The hydraulic valves of a tunnel drilling rig stand in a cabinet beside the operator. Design the part that forms its back and roof.

Measure forward and up from the cabinet's rear bottom edge, which sits on a flat steel base. The valve block stands 110 to 300 mm forward and is 440 mm high. Its rear fittings reach back to 55 mm. A small hose leaves its top and needs 60 mm more. The main hoses leave forward, the highest at 405 mm, and need cover from dripping water out to about 600 mm. The front stays open for them.

Two flat side walls will be cut to your profile; their outer faces are 260 mm apart. Small stones fall on the roof. Build rate is 60 a year.

Back and roof are one strip of 3 mm S235, 260 mm wide, laser-cut and bent on the brake. This leaves no seam above the valves for water to find. The strip is welded to the edges of the side walls and painted.

The back rises 499 mm. Three bends follow: a slope up to 599 mm, a flat top 220 mm long, and a slope down toward the front. The flat top covers 240 to 460 mm forward. Under it there is 156 mm above the valve block, enough for the small hose and its bend.

The front slope ends 640 mm forward and 507 mm up. It covers the main hoses and still passes about 100 mm above the highest one. Water runs off both slopes.

The bends also stiffen the thin roof against stones. All three turn the same way, with an inside radius of 4 mm.

The model, in CadQuery:

```python
"""Cabinet shell. x runs to the rear, z up, and y = 0 is the middle of its width. The rear bottom edge, from which the brief measures, lies at x = -795, z = 913."""

import math
import cadquery as cq

T3 = 3.04
BEND_R = {T3: 4}
HALF_W = 725
CABINET_YS = (-HALF_W, -465)
CABINET_Z = 913
CABINET_SHELL = [(-1435, 1420), (-1255, 1512), (-1035, 1512), (-795, 1412), (-795, CABINET_Z)]


def along(corners):
    """A filter for the edges across the width that pass through corners (x, z)."""
    return lambda e: any(math.hypot(e.Center().x - c.x, e.Center().z - c.y) < 0.01 for c in corners)


def folded(points, t, width):
    """A bent sheet, all bends to the left: points run along its outer face, and the metal lies to their left."""
    near = [cq.Vector(*p) for p in points]
    normals = [cq.Vector(a.y - b.y, b.x - a.x).normalized() for a, b in zip(near, near[1:])]
    far = [near[0] + normals[0] * t]
    for p, a, b in zip(near[1:], normals, normals[1:]):
        far.append(p + (a + b) * (t / (1 + a.dot(b))))
    far.append(near[-1] + normals[-1] * t)
    return (
        cq.Workplane("XZ")
        .polyline([p.toTuple()[:2] for p in [*near, *reversed(far)]])
        .close()
        .extrude(width / 2, both=True)
        .edges("|Y")
        .filter(along(near[1:-1]))
        .fillet(BEND_R[t] + t)
        .edges("|Y")
        .filter(along(far[1:-1]))
        .fillet(BEND_R[t])
    )


depth = CABINET_YS[1] - CABINET_YS[0]
result = folded(CABINET_SHELL[::-1], T3, depth)
```
